Job: wind the two tendons that close a robot gripper's fingers. The servo gives 0.66 N m continuously and 3.3 N m at most, and each tendon should then pull at least 80 N continuously. Each must be drawn in by 14 mm.

Datum is the servo's mounting face, minus into the palm. The servo has a 6 mm hexagon socket, from +0.5 to +8. Two bearings, pressed on the spool and glued into seats bored from the servo's side, stand in the palm: a 688 (8 x 16 x 5 mm) from −5.5 to −0.5, and a 686 (6 x 13 x 5 mm) from −17 to −12. Both tendons are braided line, 1.2 mm thick, and run in a plane at −9, both leaving the spool on the same side, toward the fingers.

The spool goes in from the servo's side. Three a year, for dry rooms.

The pull sets the diameter. A 6 mm groove puts the line's middle at 3.6 mm, so 0.66 N m gives 0.66 / (2 x 0.0036) = 92 N in each tendon. Drawing in 14 mm takes 14 / 3.6 rad = 223°, less than one turn, and the groove is 4 mm wide, so both tendons find room side by side.

One line passes a 1.6 mm cross hole in the groove, and each of its ends is a tendon. No knot is needed. Sharp mouths would chafe the braid where each tendon bends out of the hole, so both have a smooth radius of 0.4 mm.

That hole is also the weak section. At 3.3 N m both tendons pull 917 N between bearings 11.5 mm apart, which bends the spool with 2.6 N m. With the hole at its worst angle that is about 227 MPa, hence 42CrMo4. The rounded mouths are 2.4 mm wide along the spool and 2.8 mm round it; even a hole 2.8 mm wide right through would bring less than 600 MPa, which this steel bears when quenched and tempered.

It is turned from bar in steps, 6 mm at the far bearing and 8 mm at the near one. The 10 mm flange between them passes neither bearing, so both are pressed on first, one from each end, and the spool slides in from the servo with them: the far one, 13 mm outside, passes the 16 mm seat of the near one. The hexagon is milled 0.06 mm under size, to enter the socket freely.

The part in build123d (millimetres):

```python
"""Tendon spool."""

import math
from collections import namedtuple
from functools import cache
from build123d import *

PALM_T = 30
SPOOL_D, SPOOL_GROOVE, SPOOL_HEX, SPOOL_HEX_L, UPPER_BEARING, LOWER_BEARING = 6, 4, 6, 7, (8, 16, 5), (6, 13, 5)  # 688 and 686
TENDON_Y = 6
METRIC = {3: (0.5, 3.4, 5.5, 2.5), 4: (0.7, 4.5, 7, 3), 5: (0.8, 5.5, 8.5, 4), 6: (1, 6.6, 10, 5), 8: (1.25, 9, 13, 6)}
COUNTERBORE = {3: 5.9, 4: 7.6, 5: 9.2, 6: 10.8}
SUNK = 0.3  # a countersunk head lies this far under the surface
UP = (0, 0, 1)
CUT = Mode.SUBTRACT


def sin(degrees):
    return math.sin(math.radians(degrees))


def cos(degrees):
    return math.cos(math.radians(degrees))


def circle(pcd, count, z, turn=0):
    """Points on a bolt circle."""
    return [(pcd / 2 * cos(turn + 360 * k / count), pcd / 2 * sin(turn + 360 * k / count), z) for k in range(count)]


def contour(profile):
    """Radius and height of each corner of a turned profile, which is given as (diameter, z) or (diameter, z, chamfer)."""
    points, corners = [Vector(p[0] / 2, p[1]) for p in profile], []
    for k, (point, given) in enumerate(zip(points, profile)):
        beside = (points[k - 1], points[(k + 1) % len(points)])
        corners += [point + (other - point).normalized() * given[2] for other in beside] if len(given) > 2 else [point]
    return [(p.X, p.Y) for p in corners]


def turned(profile, mode=Mode.ADD):
    with BuildSketch(Plane.XZ) as half:
        Polygon(*contour(profile), align=None)
    revolve(half.sketch, Axis.Z, mode=mode)


def span(width, middle=0):
    return middle - width / 2, middle + width / 2


Drilling = namedtuple("Drilling", "kind size at along depth extra")


def radial_holes(kind, size, d, count, z, depth, extra=0, turn=0):
    return [Drilling(kind, size, Vector(p), Vector(-p[0], -p[1], 0).normalized(), depth, extra) for p in circle(d, count, z, turn)]


def sink_d(size):
    return 2.24 * size + 2 * SUNK


def hole_d(h):
    return METRIC[h.size][1] if h.kind in ("clear", "counterbored", "countersunk") else h.size + (h.kind == "insert")


def hole_steps(h):
    """Diameter and depth at each corner of a hole."""
    d = hole_d(h)
    if h.kind == "counterbored":
        return [(COUNTERBORE[h.size], 0), (COUNTERBORE[h.size], h.extra), (d, h.extra), (d, h.depth)]
    if h.kind == "countersunk":
        return [(sink_d(h.size) + 1, -0.5), (d, (sink_d(h.size) - d) / 2), (d, h.depth)]
    if h.kind == "tapped" and h.extra:
        return [(d, 0), (d, h.depth), (d - METRIC[h.size][0], h.depth), (d - METRIC[h.size][0], h.depth + h.extra)]
    return [(d, 0), (d, h.depth)]


def drilled(drillings):
    tools = []
    for h in drillings:
        steps = hole_steps(h)
        half = Face(Wire.make_polygon([(d / 2, 0, z) for d, z in [(0, steps[0][1]), *steps, (0, steps[-1][1])]]))
        tools.append(Plane(h.at, z_dir=h.along) * Solid.revolve(half, 360, Axis.Z))
    add(tools, mode=CUT)


SPOOL_FLANGE = 10
SPOOL_GRIP = 0.005
SPOOL_GROOVE_ZS, UPPER_BEARING_Z = span(SPOOL_GROOVE, TENDON_Y - PALM_T / 2), -UPPER_BEARING[2] - 0.5
LOWER_BEARING_Z = SPOOL_GROOVE_ZS[0] - 1 - LOWER_BEARING[2]
SPOOL_PROFILE = [(0, LOWER_BEARING_Z), (LOWER_BEARING[0] + SPOOL_GRIP, LOWER_BEARING_Z, 0.3), *((d, SPOOL_GROOVE_ZS[0] - 1) for d in (LOWER_BEARING[0] + SPOOL_GRIP, SPOOL_D + 2)), (SPOOL_D + 2, SPOOL_GROOVE_ZS[0]),
                 *((SPOOL_D, z) for z in SPOOL_GROOVE_ZS), (SPOOL_FLANGE, SPOOL_GROOVE_ZS[1]), *((d, UPPER_BEARING_Z) for d in (SPOOL_FLANGE, UPPER_BEARING[0] + SPOOL_GRIP)),
                 (UPPER_BEARING[0] + SPOOL_GRIP, SPOOL_HEX_L, 1.2), (0, SPOOL_HEX_L)]
# The cut runs out past both mouths, and clear of the seam of the turned face, so that the mouths can be rounded
SPOOL_CORD_HOLE = radial_holes("plain", 1.6, SPOOL_D + 2, 1, sum(SPOOL_GROOVE_ZS) / 2, SPOOL_D + 2, turn=90)  # one line passes it, and each of its ends is a tendon
CORD_MOUTH_R = 0.4  # the braid bends over it under load


def hexagon(across_flats):
    with BuildSketch() as outline:
        RegularPolygon(across_flats / 2, 6, major_radius=False)
    return outline.sketch_local


@cache
def make_spool():
    flats = Circle(SPOOL_FLANGE) - hexagon(SPOOL_HEX - 0.06)
    with BuildPart() as spool:
        turned(SPOOL_PROFILE)
        extrude(flats, SPOOL_HEX_L, dir=UP, mode=CUT)
        drilled(SPOOL_CORD_HOLE)
        fillet([e for e in spool.edges() if e.geom_type not in (GeomType.LINE, GeomType.CIRCLE) and e.center().Z < 0], CORD_MOUTH_R)  # both mouths of the hole
    return spool.part


result = make_spool()
```
